- Runs inside the track of a small robot, as driver or idler, and is reused in other kits with 6 mm MXL belts and module 0.5 gears.
- Track: eight links close round the wheel, each taking 12 MXL teeth (2.032 mm pitch). Their guide horns stand in two rows 8.4 mm apart. Between these rows the links' inner faces come in to 30.1 mm from the axis.
- Hub, fitted from outside: a 10.8 mm square boss, 3.5 mm long, corners in line with two M4 screws 13.5 mm from the axis. A lug 5.4 mm wide reaches 7.6 mm from the axis toward one screw.
- With the track on, a 2 mm ball-end key must pass through the wheel to two socket screws behind it, 8.5 mm either side of the axis, their heads 15.5 mm behind the face on which the hub seats.
- Torque up to 0.39 N m; 12 N radial.
- 20,000 a year, moulded in-house.

Eight links of twelve teeth fix 96 grooves, which for MXL means 61.6 mm over the tips. The rim is 8 mm wide, leaving 0.2 mm to the horns on each side.

I split the rim into two bands: 6 mm of MXL grooves for track and belts, and 2 mm of module 0.5 gear teeth. The 120 gear teeth are shifted inward so that their tips lie at 30.0 mm, just under the links.

A 3 mm web with four broad spokes carries the rim. Its 11 mm square takes the torque from the hub, and one corner is opened for the lug. Each spoke has a 4.2 mm hole at 13.5 mm radius: two hold the hub, and the other two let the key through at a slant.

Acetal, for wear on the teeth. The mould parts between the two bands, so each half forms one set of teeth without slides. Two opposite gates fill the rim from both sides, but tend to leave it slightly oval, as acetal shrinks differently near a gate and far from it. The links ride on the MXL tips and follow an oval rim, so the gear band keeps its 0.1 mm to them; a kit's gear on a fixed axle cannot follow. If the first wheels bind against one anywhere in a turn, the other two spokes need gates too.

The part in CadQuery (millimetres):

```python
"""Wheel. The gear band faces out (+z); an MXL tooth lies on +x."""

from math import acos, cos, degrees, pi, radians, sin, sqrt, tan
import cadquery as cq

HOLE = 4.2
SQUARE = 11
MXL_TEETH, MXL_R = 96, 30.8
MXL_STEP = 360 / MXL_TEETH
GROOVE_DEPTH, GROOVE_FLOOR, GROOVE_MOUTH = 0.75, 0.85, 1.4
RIM_W, RIM_BORE, RIM_DRAFT = 8, 53, 0.15
BAND_W, BAND_MODULE, BAND_TEETH = 2, 0.5, 120
BAND_SHIFT = -1  # so that the band clears the rack of a seated link
WEB_T, WEB_CHAMFER = 3, 1.5
WEB_FACE = RIM_W / 2 - BAND_W
DISC_D = 26.5
SPOKES, SPOKE_ANGLE = 4, 45
HUB_SCREW_R = 13.5
DIMPLE_D, DIMPLE_DEPTH, DIMPLE_R, PIP_D = 3, 0.4, 21.5, 1
LUG_W = 5.4
LUG_REACH = 7.5
LUG_PLAY = 0.3
PAIR = (-1, 1)


def polar(radius, angle):
    return radius * cos(radians(angle)), radius * sin(radians(angle))


def gear_wire(module, teeth, shift, backlash=0.04):
    """Involute teeth of 20 degrees, the first on +x."""
    pitch_r, pressure = module * teeth / 2, radians(20)
    base_r, tip_r, root_r = pitch_r * cos(pressure), pitch_r + module * (1 + shift), pitch_r - module * (1.25 - shift)
    thickness = module * (pi / 2 + 2 * shift * tan(pressure)) - backlash
    radii = [root_r, (root_r + tip_r) / 2, tip_r]
    halves = [degrees(thickness / 2 / pitch_r + tan(pressure) - pressure - tan(acos(base_r / r)) + acos(base_r / r)) for r in radii]
    edges = []
    for k in range(teeth):
        middle, following = 360 * k / teeth, 360 * (k + 1) / teeth
        rising, falling = ([cq.Vector(*polar(r, middle + way * h)) for r, h in zip(radii, halves)] for way in PAIR)
        edges += [
            cq.Edge.makeThreePointArc(*rising),
            cq.Edge.makeLine(rising[2], falling[2]),
            cq.Edge.makeThreePointArc(*falling[::-1]),
            cq.Edge.makeLine(falling[0], cq.Vector(*polar(root_r, following - halves[0]))),
        ]
    return cq.Wire.assembleEdges(edges)


bore, root = RIM_BORE / 2, MXL_R - GROOVE_DEPTH
mouth, floor = degrees(GROOVE_MOUTH / 2 / MXL_R), degrees(GROOVE_FLOOR / 2 / root)
groove = [(MXL_R, -mouth), (root, -floor), (root, floor), (MXL_R, mouth)]
grooved = [polar(r, (k + 0.5) * MXL_STEP + a) for k in range(MXL_TEETH) for r, a in groove]

web = cq.Workplane("XY", origin=(0, 0, WEB_FACE)).circle(DISC_D / 2).extrude(-WEB_T)
inner, outer, back = DISC_D / 2 - 1, bore + 2 * RIM_DRAFT, WEB_FACE - WEB_T
spoke = (
    cq.Workplane("XZ")
    .polyline([(inner, back), (outer, back), (outer, WEB_FACE + WEB_CHAMFER), (outer - WEB_CHAMFER, WEB_FACE), (inner, WEB_FACE)])
    .close()
    .revolve(SPOKE_ANGLE, (0, 0), (0, 1))
)
for k in range(SPOKES):
    web = web.union(spoke.rotate((0, 0, 0), (0, 0, 1), 360 * k / SPOKES - SPOKE_ANGLE / 2))

square = cq.Workplane("XY", origin=(0, 0, WEB_FACE)).polygon(4, SQUARE * sqrt(2)).extrude(-WEB_T)
# One corner of the square is opened for the hub's lug
lug = (
    cq.Workplane("XY", origin=(0, 0, WEB_FACE))
    .moveTo(-(LUG_REACH + LUG_PLAY) / 2, 0)
    .rect(LUG_REACH + LUG_PLAY, LUG_W + 2 * LUG_PLAY)
    .extrude(-WEB_T)
)
screws = (
    cq.Workplane("XY", origin=(0, 0, WEB_FACE))
    .polarArray(HUB_SCREW_R, 0, 360, SPOKES)
    .circle(HOLE / 2)
    .extrude(-WEB_T)
)
web = web.cut(square).cut(lug).cut(screws)

# Each dimple is a ring around its pip
dimple = (
    cq.Workplane("XZ")
    .polyline([
        (PIP_D / 2, 0),
        (DIMPLE_D / 2, 0),
        (DIMPLE_D / 2 - DIMPLE_DEPTH, -DIMPLE_DEPTH),
        (PIP_D / 2 + DIMPLE_DEPTH / 2, -DIMPLE_DEPTH),
    ])
    .close()
    .revolve(360, (0, 0), (0, 1))
)
for side in PAIR:
    web = web.cut(dimple.translate((side * DIMPLE_R, 0, WEB_FACE)))

rim = cq.Workplane("XY", origin=(0, 0, -RIM_W / 2)).polyline(grooved).close().extrude(RIM_W - BAND_W)
band = (
    cq.Workplane("XY")
    .add(gear_wire(BAND_MODULE, BAND_TEETH, BAND_SHIFT))
    .toPending()
    .extrude(BAND_W)
    .translate((0, 0, WEB_FACE))
)
opening = (
    cq.Workplane("XZ")
    .polyline([(0, -RIM_W / 2), (bore + RIM_DRAFT, -RIM_W / 2), (bore, WEB_FACE), (bore + RIM_DRAFT, RIM_W / 2), (0, RIM_W / 2)])
    .close()
    .revolve(360, (0, 0), (0, 1))
)
wheel = rim.union(band).cut(opening).union(web)

result = wheel
```
